Body of a travelling welding carriage. Datum: midway between its two round ways; x from the left roller blocks, z up.

- Ways: 20 mm, axes at z ±127. Four roller blocks, at x 0 and 530, each with its back 62 mm outside its way's axis, shim included. Each takes two countersunk M8 screws 28 mm apart.
- The rollers sit at 45 degrees, so a sideways load also spreads the blocks with equal force.
- Switch flags on the track stand up to 57 mm in front of the axes.
- On the front: torch arm, four M10 at x 0 and 50, z -99 and -29; controller, four M6 at x 327 and 543, z ±65; feeder, four M10 at x 650 and 700, z -150 and -40; the controller's power supply, two M4 at x 348.5 and 521.5, z 0, and its earth, one M6 at x 545, z -35; travel switches, two M12 x 1 at x -55, z 65 and 87.
- On top, with y counted from the ways to the rear: gearmotor plate, four M8 at x 126 and 190, y ±25; cable tow arm, four M6 at x 13 and 57, y ±33; wire drive shelf, four M10 at x 630 and 695, y -30 and 25.
- Underneath: lock screw that bears on the lower way, one M10 at x -63, in line with the ways.
- All-up 130 kg, centred 185 mm in front of the ways and at about x 480, as the wire drive and its spool hang out to the right.
- 20 a year.

The body has to wrap around the track from the front, so it is a channel bent from one 10 mm S235 plate, 800 mm long. Its flanges lie on the blocks' backs at z ±189, which makes it 398 mm high outside. The web's back runs 65 mm in front of the ways, 8 mm clear of the switch flags.

The overhanging weight pulls on the ways with 1,275 × 185 / 254 = 930 N, and the rollers spread the flanges by as much. The right-hand blocks are taken to carry 480 / 530, or nine tenths: 840 N each. The upper one also bears nine tenths of the weight itself, 1,150 N, so it lifts its flange with 1,990 N. At 65 mm from the web, a strip of flange 150 mm wide gives about 0.07 mm, and 0.05 mm more because the pull acts 67 mm below it. The web bends too: 1,990 × 70 + 840 × 67 = 196,000 N mm, taken in full over its upper half and 400 mm of its length, turns its upper edge by 0.0054 rad and lifts the block by 0.4 mm. That makes 0.5 mm at most. The load is steady along the track, so the torch is set with it. Half the thickness would give eight times that and let the torch nod.

Bent flanges are never quite parallel, and the shims behind the blocks take that up. The holes are drilled and tapped after bending, so they are true to each other. A thread in the middle of the top flange takes a lifting eye. It is for the bare body of 38 kg only: the fitted carriage is centred 185 mm in front of the eye and 165 mm to its right, and would tip on the hook.

The part in CadQuery (millimetres):

```python
"""Carriage. x counts from its left end, y from the web's front face to the rear, z from midway between the ways; the brief's datum lies at x 85, y 75."""

import math
import cadquery as cq

CLEAR = {3: 3.4, 4: 4.5, 5: 5.5, 6: 6.6, 8: 9, 10: 11, 12: 13.5, 16: 17.5, 20: 22, 24: 26}  # clearance holes
SUNK_HEAD = 2.24  # diameters across an ISO 10642 head


def pm(half, middle=0):
    return middle - half, middle + half


def grid(us, vs):
    return [(u, v) for u in us for v in vs]


TRACK_HIGH = 240
WAY_Y = 300
WAY_PROUD = 7
WAY_Z = TRACK_HIGH / 2 + WAY_PROUD
MODULE = 2
RACK_X = 1140
RAIL_Z = 76
CAR_X, CAR_Y, CAR_LENGTH, CAR_T, CAR_R, CAR_FLANGE = 910, 225, 800, 10, 15, 120
BLOCK_X = (85, 615)
BLOCK_TOP = 61
BLOCK_SCREWS = pm(14)
SHIM_T = 1  # shims are chosen at assembly to set the rollers on their ways
CAR_TOP = WAY_Z + BLOCK_TOP + SHIM_T + CAR_T
PINION_X = RACK_X + 2 * math.pi * MODULE - CAR_X
MOTOR_PLATE_SCREWS = grid(pm(32), (50, 100))
SENSOR_AT, LOCK_X = {"end": (30, RAIL_Z + 11), "home": (30, RAIL_Z - 11)}, 22
CONTROLLER_X, FEEDER_FOOT_SCREWS = 520, grid((735, 785), (-150, -40))
OUTRIGGER_Z = -64
OUTRIGGER_SCREWS = grid((85, 135), pm(35, OUTRIGGER_Z))
TOW_X = 120
TOW_SCREWS = grid(pm(22), (42, 108))
SHELF_SCREWS = grid((715, 780), (45, 100))
CONTROLLER_SCREWS = grid(pm(108), pm(65))
SUPPLY = (159, 97, 30)
EAR = 7
CASE_EARTH = (110, -35)


def ears(size):
    return pm(size[0] / 2 + EAR)


way_y = WAY_Y - CAR_Y
block_screws = [x + dx for x in BLOCK_X for dx in BLOCK_SCREWS]

# The bent sheet: a web with a flange at top and bottom
inside = (
    cq.Workplane("XY", origin=(0, CAR_T, 0))
    .box(CAR_LENGTH, CAR_FLANGE - CAR_T, 2 * (CAR_TOP - CAR_T), centered=(False, False, True))
    .edges("|X and <Y")
    .fillet(CAR_R)
)
part = (
    cq.Workplane("XY")
    .box(CAR_LENGTH, CAR_FLANGE, 2 * CAR_TOP, centered=(False, False, True))
    .edges("|X and <Y")
    .fillet(CAR_R + CAR_T)
    .cut(inside)
)

# Top flange, from above
part = (
    part.copyWorkplane(cq.Workplane("XY", origin=(0, 0, CAR_TOP)))
    .pushPoints([(x, way_y) for x in block_screws])
    .cskHole(CLEAR[8], SUNK_HEAD * 8, 90, CAR_T)
    .pushPoints([(PINION_X + x, y) for x, y in MOTOR_PLATE_SCREWS])
    .hole(8, CAR_T)
    .pushPoints([(TOW_X + x, y) for x, y in TOW_SCREWS])
    .hole(6, CAR_T)
    .pushPoints(SHELF_SCREWS)
    .hole(10, CAR_T)
    .pushPoints([(CAR_LENGTH / 2, way_y)])  # for a lifting eye
    .hole(12, CAR_T)
)

# Bottom flange, from below; the workplane's y runs to the front
below = cq.Plane(origin=(0, 0, -CAR_TOP), xDir=(1, 0, 0), normal=(0, 0, -1))
part = (
    part.copyWorkplane(cq.Workplane(below))
    .pushPoints([(x, -way_y) for x in block_screws])
    .cskHole(CLEAR[8], SUNK_HEAD * 8, 90, CAR_T)
    .pushPoints([(LOCK_X, -way_y)])
    .hole(10, CAR_T)
)

# Web, from the front
part = (
    part.copyWorkplane(cq.Workplane("XZ"))
    .pushPoints(OUTRIGGER_SCREWS + FEEDER_FOOT_SCREWS)
    .hole(10, CAR_T)
    .pushPoints([(CONTROLLER_X + x, z) for x, z in (*CONTROLLER_SCREWS, CASE_EARTH)])
    .hole(6, CAR_T)
    .pushPoints([(CONTROLLER_X + x, 0) for x in ears(SUPPLY)])
    .hole(4, CAR_T)
    .pushPoints(list(SENSOR_AT.values()))
    .hole(12, CAR_T)
)

result = part
```
